The two front wheels of a teaching car must steer together. This part ties their steering arms, and pupils will watch it work.

The arms' pins are vertical and 61.0 mm apart. On each pin sits a brass bush, 4.5 mm outside and 3.3 mm long, held between a 7 mm flange above and a 7.5 mm nut collar below. The part turns on these bushes by up to 33 degrees and must never be clamped. At full lock, the fixed beam ahead comes within 8.5 mm of the nearer pin's centre.

If one wheel jams while the servo stalls, the part carries 83 N, pull or push. It runs dry and indoors. We build 300 cars a year, one part in each.

A flat bar with two eyes does this, cut by laser from 3 mm acetal, which slides on brass without oil. The eyes are reamed to 4.6 mm after cutting, for 0.1 mm of play on the bushes. With 3.3 mm between flange and nut, the 3 mm sheet keeps 0.3 mm of end play however tight the nut is.

Pushing decides the thickness. At 6 mm wide and 3 thick, the bar buckles at about π² x 2700 x 13.5 / 61² = 97 N, above the 83 N of a jammed wheel. A 2 mm sheet would give way at 29 N.

The eyes are 10 mm across, which clears the beam by 3.5 mm and leaves 2.7 mm of plastic on each side of the bore: 83 / 16.2 = 5 MPa. Curves of 4 mm radius lead from the bar into the eyes.

CAD program (CadQuery, mm):

```python
"""Track rod."""

import cadquery as cq

WHEELBASE = 156
KINGPIN_Y = 35
ARM_X = 20
LINK_T, LINK_W, LINK_EYE_D, LINK_BORE = 3, 6, 10, 4.6
ARM_IN = ARM_X * KINGPIN_Y / WHEELBASE  # Ackermann: each arm aims at the middle of the rear axle
ARM_Y = KINGPIN_Y - ARM_IN
length = 2 * ARM_Y

eyes = [(-length / 2, 0), (length / 2, 0)]

bar = (
    cq.Workplane("XY")
    .rect(length, LINK_W)
    .extrude(LINK_T)
    .union(cq.Workplane("XY").pushPoints(eyes).circle(LINK_EYE_D / 2).extrude(LINK_T))
    .edges("|Z")
    .filter(lambda e: abs(abs(e.Center().y) - LINK_W / 2) < 0.01)
    .fillet(4)
    .faces(">Z")
    .workplane(origin=(0, 0, LINK_T))
    .pushPoints(eyes)
    .hole(LINK_BORE)
)

result = bar
```
